Bottom closure of a vacuum chamber; carries four sputter sources. Datum: centre, y to the rear.

- Chamber ring above: bore 694 mm, 7 mm seal cord on 730 mm.
- Large sources at (±166, 0): brackets 115 mm across, over a bolt head, sink in; ports below seal on 127 mm, six M6 on 142 mm.
- Small sources at (0, ±208): collars 46 mm, 49.6 mm over their screw heads, sink in; seal 58 mm, four M6 on 74 mm.
- Shutter drives below (±166, −124) and (−76, ±208): 8 mm spindles, seal 23 mm, M4 on 26 × 48 mm.
- Feedthroughs, 25 mm shank, at (±168, ±170).
- Tray posts, M6, per quarter: radius 300 at 20° and 70°, radius 100 at 20°.
- Below: M8 at (±183, ±320), M6 at (±157, ±342), earth M6 at (0, 110), two centring ears on M6 at radius 346 and 376, at 54.4° and 125.6°.
- Load: air pressure from below.
- 12 a year.

Air presses the flange up with 42 kN, so I treat it as a round plate on the seal. At 25 mm, plus a 2 mm step, plain 304 sees about 23 MPa and bows 0.3 mm; three times that at a hole's edge is safe.

The step is 692 mm across and enters the 694 mm bore with 1 mm all round. Outside it a face milled 2 mm lower meets the cord, and the 786 mm diameter leaves 28 mm beyond the seal's middle.

The source holes are wells rather than stem holes: 120 mm and 51 mm, so brackets and collars can sink into the plate. The port that guides a small stem can sit 0.3 mm off in its 6.6 mm screw holes. A 50 mm well would leave only 0.2 mm round the collars' screw heads, which could then catch on the rim; 51 mm gives 0.7 mm and still leaves 1.5 mm to the port's seal groove. Spindle holes are 14 mm, feedthrough holes 25.5 mm. Every thread is blind, so no screw makes a leak path.

The blank is plasma-cut and ground on both faces for the seals of ports, drives and feedthroughs. Step and wells are then milled on a gantry machine, since a lathe for 786 mm would still leave the wells to do. The smaller holes are drilled in a jig.

The model, in build123d:

```python
"""Base flange."""

import math
from dataclasses import dataclass
from build123d import *

PITCH = {3: 0.5, 4: 0.7, 5: 0.8, 6: 1, 8: 1.25, 10: 1.5, 12: 1.75}
TRAY_Z = 900  # height above the floor
TRAY_SCREWS = ((300, 20), (300, 70), (100, 20))  # radius and angle in each quarter
FLANGE_D, FLANGE_T, STEP_D, STEP_H = 786, 25, 692, 2
FEED_AT = (168, 170)
FEED_HOLE = 25.5
DRIVE_HOLE = 14
DRIVE_SCREWS = (26, 48)


@dataclass(frozen=True)
class Source:
    """One size of magnetron. Heights along the head count from the tilt pin."""

    name: str
    circle: float  # radius on which the stem stands
    pin_z: float
    tilt: float
    stem: float
    stem_length: float
    bellows: float
    flex: float  # half the length of the bellows
    folds: int
    collar: float
    flat: float  # axis to the collar's flat
    clamp_y: float
    base: float
    top: float
    can: float
    can_bore: float
    aperture: float
    arm: float  # axis to the shutter shaft
    disc: float
    disc_h: float
    swing: float
    block_w: float
    block_end: float
    tray_hole: float
    drive: float  # stem to the shutter drive
    cable: float  # the shutter's flexible shaft
    well: float
    target: float
    bolt_circle: float
    bolts: int
    bolt: int
    cavity: float
    ring_magnet: tuple
    centre_magnet: float
    channel: tuple  # radii of the three laps of the water groove
    port: float
    port_circle: float
    port_bolts: int
    port_seal: float
    hub: float
    hub_h: float
    service: float  # height of the service cap


SMALL = Source("Small", circle=208, pin_z=TRAY_Z + 96, tilt=28, stem=25.4, stem_length=252, bellows=37, flex=31, folds=11,
               collar=46, flat=19.5, clamp_y=17.5, base=49, top=150, can=127, can_bore=117, aperture=82, arm=73, disc=130,
               disc_h=167, swing=110, block_w=19, block_end=82, tray_hole=76, drive=76, cable=3, well=51, target=100, bolt_circle=106,
               bolts=6, bolt=3, cavity=86, ring_magnet=(80, 66), centre_magnet=20, channel=(18, 27, 36), port=90, port_circle=74,
               port_bolts=4, port_seal=58, hub=56, hub_h=69, service=53)
LARGE = Source("Large", circle=166, pin_z=TRAY_Z + 26, tilt=18, stem=38.1, stem_length=164, bellows=54, flex=44, folds=14,
               collar=72, flat=34, clamp_y=26, base=65, top=200, can=200, can_bore=188, aperture=136, arm=124, disc=196,
               disc_h=211, swing=90, block_w=40, block_end=134, tray_hole=116, drive=124, cable=4, well=120, target=150, bolt_circle=170,
               bolts=6, bolt=4, cavity=140, ring_magnet=(132, 112), centre_magnet=30, channel=(26, 37, 48), port=156, port_circle=142,
               port_bolts=6, port_seal=127, hub=70, hub_h=61, service=62)
STATIONS = (("right", LARGE, 90, -1, 0, 70), ("left", LARGE, -90, 1, 0, 63), ("front", SMALL, 0, -1, 0, 105), ("rear", SMALL, 180, 1, 8, 105))
DRAWER_L = 840
DRAWER_TUBE = (25, 50, 2.5, 4)
BRACE_X, BRACE_ANGLE, BRACE_SEAT, BRACE_JACK = 93, 40, 117, 83
FLANGE_EARTH = (0, 110)
CENTRING_AT = (242, 338)
EAR_SCREWS = (40, 70)
Z = Vector(0, 0, 1)
SINKING = (Align.CENTER, Align.CENTER, Align.MAX)
FLIP = Rot(180, 0, 0)


def at(x=0, y=0, z=0, way=Z):
    """A place whose own z points along way: out of the metal, for a hole."""
    return Plane((x, y, z), z_dir=way).location


def polar(r, degrees):
    return r * math.cos(math.radians(degrees)), r * math.sin(math.radians(degrees))


def circle(d, count, z=0, start=0, way=Z, centre=(0, 0)):
    return [Pos(*centre) * at(*polar(d / 2, start + 360 * k / count), z, way) for k in range(count)]


def corners(w, h, z=0, way=Z):
    return [at(i * w / 2, j * h / 2, z, way) for i in (-1, 1) for j in (-1, 1)]


def drill(places, d, depth):
    with Locations(*places):
        Cylinder(d / 2, depth, align=SINKING, mode=Mode.SUBTRACT)


def tap(places, d, depth):
    """Blind tapped holes, drilled three pitches deeper than the thread."""
    drill(places, d, depth)
    drill(places, round(d - PITCH[d], 1), depth + 3 * PITCH[d])


def turn(*points, mode=Mode.ADD):
    """Revolves (radius, z) corners about z; a third number chamfers that corner."""
    outline = []
    for before, corner, after in zip(points[-1:] + points[:-1], points, points[1:] + points[:1]):
        here = Vector(*corner[:2])
        outline += [here + (Vector(*p[:2]) - here).normalized() * corner[2] for p in (before, after)] if corner[2:] else [here]
    with BuildSketch(Plane.XZ) as section:
        Polygon(*outline, align=None)
    revolve(section.sketch, Axis.Z, mode=mode)


def station(s, angle):
    """Where a stem meets the floor; y points to the middle of the flange."""
    return Rot(0, 0, angle) * Pos(0, -s.circle)


def drive_place(s, angle, side):
    return station(s, angle) * Pos(side * s.drive, 0)


def quarters(x, y):
    return [(i * x, j * y) for i in (1, -1) for j in (1, -1)]


TRAY_POINTS = [p for r, a in TRAY_SCREWS for p in quarters(*polar(r, a))]
BRACE_START = Vector(BRACE_X, DRAWER_TUBE[0] - DRAWER_L / 2)
SEAT_POINT, JACK_POINT = (tuple(BRACE_START + Vector(*polar(run, BRACE_ANGLE)))[:2] for run in (BRACE_SEAT, BRACE_JACK))


def port_screws(s, z=0):
    return circle(s.port_circle, s.port_bolts, z, 180 / s.port_bolts, -Z)


CENTRING_R = math.hypot(*CENTRING_AT)
CENTRING_PLACES = [Rot(0, 0, math.degrees(math.atan2(CENTRING_AT[1], k * CENTRING_AT[0]))) * Pos(CENTRING_R, 0) for k in (1, -1)]


def ear_screws(z):
    return [at(-inset, 0, z) for inset in EAR_SCREWS]


top = FLANGE_T + STEP_H
with BuildPart() as piece:
    turn((0, 0), (FLANGE_D / 2, 0), (FLANGE_D / 2, FLANGE_T), (STEP_D / 2, FLANGE_T), (STEP_D / 2, top), (0, top))
    for _, s, angle, side, _, _ in STATIONS:
        drill([station(s, angle) * at(z=top)], s.well, top)
        drill([drive_place(s, angle, side) * at(z=top)], DRIVE_HOLE, top)
    drill([at(*p, top) for p in quarters(*FEED_AT)], FEED_HOLE, top)
    tap([at(*p, top) for p in TRAY_POINTS], 6, 10)
    tap([station(s, angle) * p for _, s, angle, *_ in STATIONS for p in port_screws(s)], 6, 10)
    tap([drive_place(s, angle, side) * p for _, s, angle, side, *_ in STATIONS for p in corners(*DRIVE_SCREWS, 0, -Z)], 4, 10)
    tap([at(*p, 0, -Z) for p in quarters(*SEAT_POINT)], 8, 16)
    tap([at(*p, 0, -Z) for p in (*quarters(*JACK_POINT), FLANGE_EARTH)], 6, 14)
    tap([place * FLIP * p for place in CENTRING_PLACES for p in ear_screws(0)], 6, 10)

result = piece.part
```
